The last bone of a robot finger needs a strong inner piece: it joins the hinge to the grip pad, and a cover closes its back.

From the hinge axis, y toward the grip, z toward the fingertip:
- A 3.5 mm hexagon shaft drives it. The ears outside leave 7.6 mm; a gear hub fills the middle 5.1 mm.
- When the finger bends, a worm housing 4.6 mm wide swings in and reaches 9.5 mm from the hinge.
- The cover meets it along y/z −1.5/7.3, −0.8/11.5, 1.2/17.5, 1.4/24, 2.6/26.4. Its tongue is 2.6 mm wide, reaches y 4.5 and spans z 10.4 to 17.7. An M1.6 screw, head 3 mm, crosses at y 2.6, z 13.4.
- The rubber pad, 8 × 9.1 mm, needs a flat that faces slightly toward the fingertip.
- 10 N presses up to 31 mm from the hinge.
- 600 a year.

With 10 N at 31 mm the hinge end sees 0.31 N m. Two webs, each 1 mm thick and 7 mm wide around the hexagon, carry it at 310 / (2 × (7³ − 3.58³) / 42) = 22 MPa. That is little for 7075-T6, so the webs can stay thin enough to fit between ears and hub. The core is milled from a block and its hexagon is broached.

Between the webs a 5.2 mm slot runs up to z 10.2. It gives the swinging worm housing 0.3 mm a side and 0.7 mm at its end.

From z 7.3 on, the core widens to a 9.6 mm block. Its front has a flat 10 mm long for the pad, and its back follows the cover's seam. A 3 mm mortise takes the tongue. The cross screw threads into the +x cheek, and its head sinks 2.2 mm into the other. Each cheek also has a 1 mm blind hole.

The part in CadQuery (millimetres):

```python
"""Tip core."""

from math import acos, atan2, cos, hypot, sin, sqrt
import cadquery as cq

EAR = 1.2  # thickness of ears and side walls
SIDE_PLAY = 0.2  # between an ear and the web inside it
HEX_PLAY = 0.08

# knuckle: ear diameter, half width over the ears, web thickness, and the shaft's width across flats
ear, knuckle_half, web, shaft = 7, 5, 1, 3.5
web_out = knuckle_half - EAR - SIDE_PLAY
web_in = web_out - web

# tip: side view in (y, z)
half = 4.8
seam = [(-1.5, 7.3), (-0.8, 11.5), (1.2, 17.5), (1.4, 24), (2.6, 26.4)]
face = [(4.7, 26.4), (6.7, 16), (5, 7.3)]
slot = 10.2
screw = (2.6, 13.4)
dowel = (3.2, 23.4)
TONGUE = 3
TIP_SCREW = -2.6
foot = seam[0][1]


def tangent_point(corner, r, side):
    """Where the line from a corner touches the hub; side is 1 for anticlockwise of the corner, -1 for clockwise."""
    angle = atan2(corner[1], corner[0]) + side * acos(r / hypot(*corner))
    return r * cos(angle), r * sin(angle)


# the hub, which runs up to the tip's foot
front, back = (face[2][0] - 0.6, foot), (-4.8, foot)
webs = (
    cq.Workplane("YZ")
    .moveTo(*tangent_point(front, ear / 2, -1))
    .lineTo(*front)
    .lineTo(*back)
    .lineTo(*tangent_point(back, ear / 2, 1))
    .threePointArc((0, -ear / 2), tangent_point(front, ear / 2, -1))
    .close()
    .extrude(web_out, both=True)
)

body = cq.Workplane("YZ").polyline(seam + face).close().extrude(half, both=True)
for (y, z), r in zip(seam[1:4] + [face[1]], (10, 10, 3, 3)):
    body = body.edges(cq.selectors.NearestToPointSelector((0, y, z))).fillet(r)

part = webs.union(body)

# slot between the webs
part = part.cut(
    cq.Workplane("XY", origin=(0, 1, -10))
    .box(2 * web_in, 22, slot + 10, centered=(True, True, False))
    .edges("|Y and >Z")
    .fillet(1.5)
)

# mortise for the cap's tongue
part = part.cut(
    cq.Workplane("XY", origin=(0, -10, foot))
    .box(TONGUE, screw[0] + 2.1 + 10, screw[1] + 4.5 - foot, centered=(True, False, False))
    .edges("|Y and >Z")
    .fillet(1.3)
)

# hexagon for the shaft, with a corner on +z
part = part.cut(
    cq.Workplane("ZY").polygon(6, 2 * (shaft + HEX_PLAY) / sqrt(3)).extrude(10, both=True)
)

# Tapped holes have their thread's diameter.
screw_plane = cq.Workplane("YZ", origin=(0, *screw))
part = (
    part.cut(screw_plane.circle(1.6 / 2).extrude(half))
    .cut(screw_plane.circle(1.8 / 2).extrude(-half))
    .cut(
        cq.Workplane("YZ", origin=(-half, *screw))
        .circle(3.3 / 2)
        .extrude(half + TIP_SCREW)
    )
)

for side in (1, -1):
    part = part.cut(
        cq.Workplane("YZ", origin=(side * half, *dowel)).circle(1 / 2).extrude(-side * 2.5)
    )

result = part
```
